A ram pushes a clamp head against a standing steel plate. A screw drives it from behind. Distances run back from the ram's front face, in its open position.

- It slides 57 mm forward in two 80 mm bronze bushes, at 15 to 75 and 303 to 363.
- Head: four M12 screws on a 52 mm circle, one in line with the key, and a loose 80 mm ring over the first 8 mm.
- A fixed key, 66 x 16, stops rotation. Its middle is at 188 and its tip 33 mm from the axis.
- The fixed 40 mm screw begins at 344 and its thread ends at 484.
- The nut has a 52 mm body 44 long, and a 76 x 12 flange with four M6 screws on a 64 mm circle.
- A switch at 448 must see the ram only when it is open.
- Load: 22 kN thrust, applied 142 mm below the axis; 157 N m of screw torque.
- 120 a year; scale and dust.

The travel fixes nearly every length. At 460 mm the tail covers the switch by 12 mm when open and leaves it as the ram advances. The nut then stays on the thread over the whole stroke, and the tail never enters the rear bush.

The screw needs room inside, so the rear is bored 44 mm to a depth of 120. That leaves 4 mm beyond the screw's end when open. The last 46 mm are opened to 52 for the nut. The front stays solid, because the offset thrust bends it: 22 kN x 142 mm = 3.1 kN m, or 62 MPa at 80 mm diameter.

The key runs in a slot 127 long, 16.1 wide and 8 deep, with 2 mm to spare at each end of the stroke. I turn the ram from C45, mill the slot, tap both ends and grind the outside to 79.92 mm for the bushes.

The part in CadQuery (millimetres):

```python
"""Web ram. The slot for the guide key lies on +X."""

import cadquery as cq

RUN = 0.08  # play in a bronze bush
TR_NUT_D, TR_NUT_L, TR_FLANGE, TR_PCD = 52, 56, (76, 12), 64
CENTRE_D = 90
WEB_X = 100
SLEEVE_X = 240
RAM_D, RAM_X, RAM_PCD, RAM_HOLLOW, RAM_SLOT = 80, (230, 690), 52, (44, 120), (16.1, 8)
GIB_X = 420
GIB = (66, 16, 28)
BOSS = (110, 8)
WEB_RANGE = (RAM_X[0] + BOSS[1] - SLEEVE_X, WEB_X - CENTRE_D / 2)
RAM_SLOT_Z = tuple(GIB_X - RAM_X[0] + end + k * (GIB[0] / 2 + 2) for k, end in zip((-1, 1), WEB_RANGE))


def tap_depth(m):
    return 2 * m


length = RAM_X[1] - RAM_X[0]

# turned body with its stepped bore
part = (
    cq.Workplane("XY")
    .circle((RAM_D - RUN) / 2)
    .extrude(length)
    .faces(">Z")
    .workplane()
    .cboreHole(RAM_HOLLOW[0], TR_NUT_D, TR_NUT_L - TR_FLANGE[1] + 2, RAM_HOLLOW[1])
)
part = part.faces("<Z or >Z").edges().chamfer(1)
part = part.edges("%CIRCLE").edges(cq.selectors.RadiusNthSelector(0)).edges(">Z").chamfer(1)

# slot for the guide key
slot = (
    cq.Workplane("YZ", origin=(RAM_D / 2 - RAM_SLOT[1], 0, sum(RAM_SLOT_Z) / 2))
    .slot2D(RAM_SLOT_Z[1] - RAM_SLOT_Z[0], RAM_SLOT[0], 90)
    .extrude(RAM_SLOT[1])
)
part = part.cut(slot)

# tapped holes in both ends
part = part.faces("<Z").workplane(origin=(0, 0, 0)).polarArray(RAM_PCD / 2, 0, 360, 4).hole(12, tap_depth(12))
part = part.faces(">Z").workplane(origin=(0, 0, length)).polarArray(TR_PCD / 2, 0, 360, 4).hole(6, tap_depth(6))

result = part
```
